A small cover shuts the open front of the skirt round a camera gimbal's pan motor and keeps rain and fingers out. The datum is the pan axis at the underside of the housing's floor. The skirt's sides end in flat faces 23 mm ahead of the axis, each with a pilot hole for a 2.2 mm tapping screw, 28 mm from the middle and 7 mm below the floor. The skirt is 66 mm wide outside, with corners of 14 mm radius, and 44 mm inside; the room inside must stay free to 31 mm ahead of the axis. The camera's yoke turns 17 mm below the floor. Only wind and handling load the cover. 150 a year.

Low load, a curved shape and 150 a year point to laser-sintered PA12: no mould, and wall and ears in one piece.

The cover is 13.7 mm high. It leaves 0.3 mm under the housing's floor, so that it can't jam there, and 3 mm over the turning yoke. Inside it follows the free room. Outside, its front is bowed to a radius of 60 mm and reaches 39 mm ahead of the axis, which makes the wall 8 mm thick in the middle, about 6 mm toward the corners and 2.5 mm at the sides.

Beyond 24.5 mm from the middle only a flat ear, 2 mm thick, remains on each side. The ears lie on the skirt's end faces and follow its rounded outline. Each has a 2.5 mm hole, which clears the tapping screw. The bow stops short of the ears, so a screwdriver reaches both screws straight from the front, and the cover comes off with the gimbal in place.

The part in build123d (millimetres):

```python
"""Pan cover. The front of the housing's skirt, with an ear for a screw on each side.

The origin lies on the pan axis, 101 below the underside of the housing's floor; z points up and -x ahead.
"""

from build123d import *

YOKE_TOP = 84
GIMBAL_MOTOR_H = 17
PAN_FLOOR = YOKE_TOP + GIMBAL_MOTOR_H
PAN_COVER_X, PAN_BOW_R, PAN_COVER_SCREWS = -23, 60, [(s * 28, 94) for s in (-1, 1)]
UP = (0, 0, 1)
FORE = (-1, 0, 0)
AFT = (1, 0, 0)
RIGHT = (0, 1, 0)
SIDES = (-1, 1)
CUT = Mode.SUBTRACT


def facing(point, way, x=None):
    """The place at a point whose z runs along way."""
    return Location(Plane(origin=point, z_dir=way, x_dir=x))


def outline(points, r=0):
    """A polygon; a corner is rounded by its third number, or else by r."""
    with BuildSketch(mode=Mode.PRIVATE) as sketch:
        with BuildLine():
            Polyline([p[:2] for p in points], close=True)
        make_face()
        for p in points:
            if radius := p[2] if len(p) > 2 else r:
                fillet(sketch.vertices().sort_by_distance((p[0], p[1], 0))[0], radius)
    return sketch.sketch


def rects(spans, r=0):
    """Rectangles, each as (u0, u1, v0, v1)."""
    with BuildSketch(mode=Mode.PRIVATE) as sketch:
        for u0, u1, v0, v1 in spans:
            with Locations(((u0 + u1) / 2, (v0 + v1) / 2)):
                RectangleRounded(abs(u1 - u0), abs(v1 - v0), r) if r else Rectangle(abs(u1 - u0), abs(v1 - v0))
    return sketch.sketch


def discs(centres, d):
    with BuildSketch(mode=Mode.PRIVATE) as sketch:
        with Locations(*centres):
            Circle(d / 2)
    return sketch.sketch


def pad(axis, sketch, start, end, mode=Mode.ADD):
    """Extrudes a sketch along an axis. It is drawn in (y, z) for "x", in (x, z) for "y" and in (x, y) for "z"."""
    plane, way = {"x": (Plane.YZ.offset(start), AFT), "y": (Plane.XZ.offset(-start), RIGHT), "z": (Plane.XY.offset(start), UP)}[axis]
    extrude([face.moved(plane.location) for face in sketch.faces()], end - start, dir=way, mode=mode)


def holes(points, out, profile):
    """Cuts a hole of a profile of (radius, depth) at each point of a face that looks toward out."""
    tool = Solid.revolve(outline([(0, -profile[0][1]), *((r, -depth) for r, depth in profile)]).face().moved(Plane.XZ.location), 360, Axis.Z)
    add([tool.moved(facing(p, out)) for p in points], mode=CUT)


def bore(points, out, d, depth, lead=0):
    holes(points, out, [(d / 2 + lead, 0), *([(d / 2, lead)] if lead else []), (d / 2, depth), (0, depth)])


def at_x(points, x):
    return [(x, y, z) for y, z in points]


def pan_skirt():
    """Its front is bowed."""
    bow = discs([(PAN_BOW_R - 39, 0)], 2 * PAN_BOW_R) & rects([(-40, PAN_COVER_X - 2, -24.5, 24.5)])
    return rects([(-35, 35, -33, 33)], 14) + bow - rects([(-31, 31, -22, 22)], 8)


with BuildPart() as cover:
    pad("z", pan_skirt(), YOKE_TOP + 3, PAN_FLOOR - 0.3)
    pad("z", rects([(PAN_COVER_X, 40, -40, 40), *((-40, PAN_COVER_X - 2, s * 24.5, s * 40) for s in SIDES)]), YOKE_TOP, PAN_FLOOR, CUT)
    bore(at_x(PAN_COVER_SCREWS, PAN_COVER_X - 2), FORE, 2.5, 2)

result = cover.part
```
